- Holds a rotor's motor on the end of a drone's carbon arm; 800 a year.
- Datum: x = 0 on the rotor's axis, pointing outward; z = 0 at the arm tube's middle.
- Arm tube: 49.9 mm outside, ends at x = 30. It must not slip or turn.
- Motor: 88 mm foot at z = 33, with M5 threads at x ±20, y ±33. Its controller has two more at x -49, y ±33.
- Lamp: a 49.8 mm spigot, 17 long, enters the outer end up to its flange at x = 53. M4 threads in its sides at x = 44.
- Spray rod bracket: flat against z = -37, M4 screws at x -28 and 14, y ±8.
- Aerial, on some arms: M4 stud from below at x 46, y 8.
- Loads: 430 N up and 26 N m about the rotor's axis.
- Rain, dust and spray.

Everything here mounts above, below or at the end of a tube, so one cross-section does the whole job: a ring, two wings on top and a keel below. I have it extruded in 6061-T6, sawn to 108 mm, then bored and drilled. At 800 a year that removes far less metal than milling from solid.

The ring is 56 mm outside and 50 mm inside. A 3 mm slit through the keel lets two M4 screws close it on the tube, and rivets at x = -8 keep it from turning. A small cone at the bore's inner end leads the tube in.

The wings are 5 mm thick, and the motor's screws pull 15 mm outside the neck. Half the thrust gives 215 N x 15 mm = 3.2 N m; over 70 mm of wing that is 11 MPa.

The keel is 13.5 mm wide on either side of the slit, so bracket and aerial get full M4 threads. Each side also has two upright slots, 7 x 22 mm.

The model, in FreeCAD:

```python
"""Motor clamp."""

import math

import FreeCAD as App
import Part
from FreeCAD import Vector

TUBE_D = 50
HINGE_D = 56
SLIT = 3
CLAMP_SPAN, WING_HALF, WING_Z, NECK_HALF, CLAMP_KEEL = (-55, 53), 39, (28, 33), 14, (15, -37)
CLAMP_SCREW_X, CLAMP_SCREW_Z, CLAMP_RIVET_X, CLAMP_WINDOWS = (-42, 28), -31.5, -8, ((-30, 16), 7, 22)
WING_SCREW_Y, MOTOR_SCREW_X, ESC_SCREW_X, LAMP_SCREW_X = 33, (-20, 20), -49, 44
AERIAL_AT = (46, 8)
BRACKET_SCREWS = ((-28, 14), 8)
SIDES = (1, -1)
CLEAR = {3: 3.2, 4: 4.3, 5: 5.3, 6: 6.4}
RIVET_HOLE = 4.1
X, Y, Z = Vector(1, 0, 0), Vector(0, 1, 0), Vector(0, 0, 1)


def holes(shape, places, way, d, depth):
    """Holes that start at places and go in along way."""
    for at in places:
        shape = shape.cut(Part.makeCylinder(d / 2, depth, at, way))
    return shape


WING_SCREWS = [Vector(x, side * WING_SCREW_Y, WING_Z[0]) for x in (*MOTOR_SCREW_X, ESC_SCREW_X) for side in SIDES]
CLAMP_SCREWS = [Vector(x, CLAMP_KEEL[0], CLAMP_SCREW_Z) for x in CLAMP_SCREW_X]
KEEL_TAPS = [Vector(x, side * BRACKET_SCREWS[1], CLAMP_KEEL[1]) for x in BRACKET_SCREWS[0] for side in SIDES]
AERIAL_SEAT = Vector(*AERIAL_AT, CLAMP_KEEL[1])


def half_outline(side):
    """The edges of the clamp's outline on one side, from the keel up to the wing."""
    def line(a, b):
        return Part.LineSegment(Vector(side * a[0], a[1], 0), Vector(side * b[0], b[1], 0)).toShape()

    def arc(*points):
        return Part.Arc(*[Vector(side * p[0], p[1], 0) for p in points]).toShape()

    def corner(x, y, radius, dx, dy):
        """A quarter circle about (x, y), on the side that dx and dy point to."""
        r = radius * math.sqrt(0.5)
        return arc((x, y + dy * radius), (x + dx * r, y + dy * r), (x + dx * radius, y))

    keel, bottom = CLAMP_KEEL
    neck = NECK_HALF + 4
    low, high = WING_Z
    radius = HINGE_D / 2
    keel_top = (keel, -math.sqrt(radius**2 - keel**2))
    neck_foot = (neck, math.sqrt(radius**2 - neck**2))
    return [
        line((0, bottom), (keel - 0.5, bottom)),
        corner(keel - 0.5, bottom + 0.5, 0.5, 1, -1),
        line((keel, bottom + 0.5), keel_top),
        arc(keel_top, (radius, 0), neck_foot),
        line(neck_foot, (neck, low - 2)),
        corner(neck + 2, low - 2, 2, -1, 1),
        line((neck + 2, low), (WING_HALF - 1, low)),
        corner(WING_HALF - 1, low + 1, 1, 1, -1),
        line((WING_HALF, low + 1), (WING_HALF, high - 1)),
        corner(WING_HALF - 1, high - 1, 1, 1, 1),
        line((WING_HALF - 1, high), (0, high)),
    ]


def clamp_section(bore=TUBE_D):
    outer = Part.Face(Part.Wire([*half_outline(1), *reversed(half_outline(-1))]))
    inner = Part.Face(Part.Wire(Part.makeCircle(bore / 2)))
    return outer.cut(inner).Faces[0]


def window(x, width, height):
    """A cutter for an upright slot through both walls."""
    r = width / 2
    z = height / 2 - r
    y = -HINGE_D
    a, b = Vector(x - r, y, -z), Vector(x + r, y, -z)
    c, d = Vector(x + r, y, z), Vector(x - r, y, z)
    wire = Part.Wire([
        Part.Arc(a, Vector(x, y, -height / 2), b).toShape(),
        Part.LineSegment(b, c).toShape(),
        Part.Arc(c, Vector(x, y, height / 2), d).toShape(),
        Part.LineSegment(d, a).toShape(),
    ])
    return Part.Face(wire).extrude(Y * (2 * HINGE_D))


windows, width, height = CLAMP_WINDOWS
length = CLAMP_SPAN[1] - CLAMP_SPAN[0]

section = clamp_section()
# Section x runs along Y, section y along Z
section.Placement = App.Placement(Vector(CLAMP_SPAN[0], 0, 0), App.Rotation(Vector(1, 1, 1), 120))
clamp = section.extrude(X * length)
clamp = clamp.cut(Part.makeCone(TUBE_D / 2 - 0.5, TUBE_D / 2 + 0.5, 1, Vector(CLAMP_SPAN[0] + 1, 0, 0), Vector(-1, 0, 0)))
clamp = clamp.cut(Part.makeBox(length, SLIT, -CLAMP_KEEL[1], Vector(CLAMP_SPAN[0], -SLIT / 2, CLAMP_KEEL[1])))
for x in windows:
    clamp = clamp.cut(window(x, width, height))
clamp = holes(clamp, WING_SCREWS, Z, CLEAR[5], WING_Z[1] - WING_Z[0])
clamp = holes(clamp, CLAMP_SCREWS, -Y, CLEAR[4], CLAMP_KEEL[0])
clamp = holes(clamp, CLAMP_SCREWS, -Y, 4, 2 * CLAMP_KEEL[0])
clamp = holes(clamp, [*KEEL_TAPS, AERIAL_SEAT], Z, 4, 17)
clamp = holes(clamp, [Vector(CLAMP_RIVET_X, HINGE_D / 2 + 1, 0)], -Y, RIVET_HOLE, HINGE_D + 2)
clamp = holes(clamp, [Vector(LAMP_SCREW_X, HINGE_D / 2 + 1, 0)], -Y, CLEAR[4], HINGE_D + 2)

result = clamp.removeSplitter()
Part.show(result)
```
